Two backup cells sit behind the rear panel of a robot's base. A dealer changes them every few years, so their opening needs a removable closure.

- Opening: 36 mm high, 54 mm wide, in a flat steel panel 3.04 mm thick. Its centre is the datum.
- Threads in the panel: two M3 at 36 mm left and right of the centre.
- Two further small holes in the panel, at 12 mm up or down and 33.5 mm sideways, should be hidden.
- Room on the panel: 56 mm high and 95 mm wide about the centre.
- Screws should not stand out behind the panel.
- No load except handling. Indoors, beside black painted parts.
- Quantity: 1,200 a year.

A flat plate is enough, because the panel is flat and nothing presses on it from behind. It is laser cut from S235 and powder coated black.

At 52 × 82 mm it overlaps the opening by 8 mm above and below and 14 mm at the ends. That also covers the two small holes and leaves 3.3 mm of metal outside each screw hole. The corners have a 5 mm radius for handling.

I use 3.04 mm sheet. An M3 × 6 screw then reaches 2.96 mm into the 3.04 mm panel, using nearly all its thread without standing out behind. The 3.4 mm holes give the screws some play, so the door needs no other location.

The part in CadQuery (millimetres):

```python
"""Battery door, drawn lying flat about the opening's centre: x is the height, y the width, and the face at z = 0 lies on the panel."""

import cadquery as cq


def pairs(xs, y):
    """Points on both sides of the middle line."""
    return [(x, side * y) for x in xs for side in (1, -1)]


MEDIUM = 3.04
CLEAR = {3: 3.4, 4: 4.5, 5: 5.5, 6: 6.6, 8: 9}  # ISO 273 medium
DOOR = (52, 82)
DOOR_SCREW_Y = 36


def battery_door(thick):
    door = cq.Workplane("XY").rect(*DOOR).extrude(thick).edges("|Z").fillet(5)
    screws = cq.Workplane("XY").pushPoints(pairs([0], DOOR_SCREW_Y)).circle(CLEAR[3] / 2).extrude(thick)
    return door.cut(screws)


result = battery_door(MEDIUM)
```
